A satellite receiver with a built-in compass must stand clear of the battery packs on a spray drone's roof, held up by this piece. Heights are from the roof: the packs reach 78 mm and the receiver's underside should be at least 50 mm above them; the foot has a 6.1 mm bore from 10 to 36 mm with an M3 set screw at 17 mm; and the receiver's seat has a 6.1 mm bore, 8 mm deep, with a set screw at half depth and 4 mm of solid above it. The receiver is 14 mm high and weighs 50 g with its seat, the two-bladed rotors turn at 2,300 to 4,500 rpm, spray wets everything, and 400 are needed a year.

The bores ask for a 6 mm rod; what remains is its length and its stiffness. At 125 mm long it carries the receiver's underside at 139 mm, 61 mm above the packs.

Rotor imbalance shakes it at up to 75 Hz. With 91 mm free between foot and seat, a steel rod gives about 28 N/mm at the receiver's middle, under 55 g, which rings at some 115 Hz. Aluminium has a third of the stiffness and would ring at about 71 Hz, inside the rotors' range of 38 to 75 Hz. Plain steel would disturb the compass, so I use 316 stainless, which is practically non-magnetic and doesn't rust.

The blades pass at 77 to 150 Hz, so one rotor speed, near 3,500 rpm, can still excite the mast. That needs a test.

The rod is sawn from bar. Two milled flats, 0.5 mm deep and 4 mm long, seat the set screws, so that the compass can't turn.

CAD program (build123d, mm):

```python
"""Mast; z = 0 is its lower end, 10 mm above the roof."""

from build123d import *

MAST_D, MAST_L = 6, 125  # in steel it rings at 114 Hz, above the rotors' 75
MAST_FLAT = (4, 0.5)  # seats for the set screws
MAST_FOOT_H = 36
MAST_DEPTH = 26
MAST_SCREW_Z = 17
SEAT_DEPTH = 8
MAST_FLAT_Z = (MAST_SCREW_Z - MAST_FOOT_H + MAST_DEPTH, MAST_L - SEAT_DEPTH / 2)
UP = (Align.CENTER, Align.CENTER, Align.MIN)

with BuildPart() as mast:
    Cylinder(MAST_D / 2, MAST_L, align=UP)
    with Locations(*[(0, MAST_D / 2, z) for z in MAST_FLAT_Z]):
        Box(MAST_D, 2 * MAST_FLAT[1], MAST_FLAT[0], mode=Mode.SUBTRACT)

result = mast.part
```
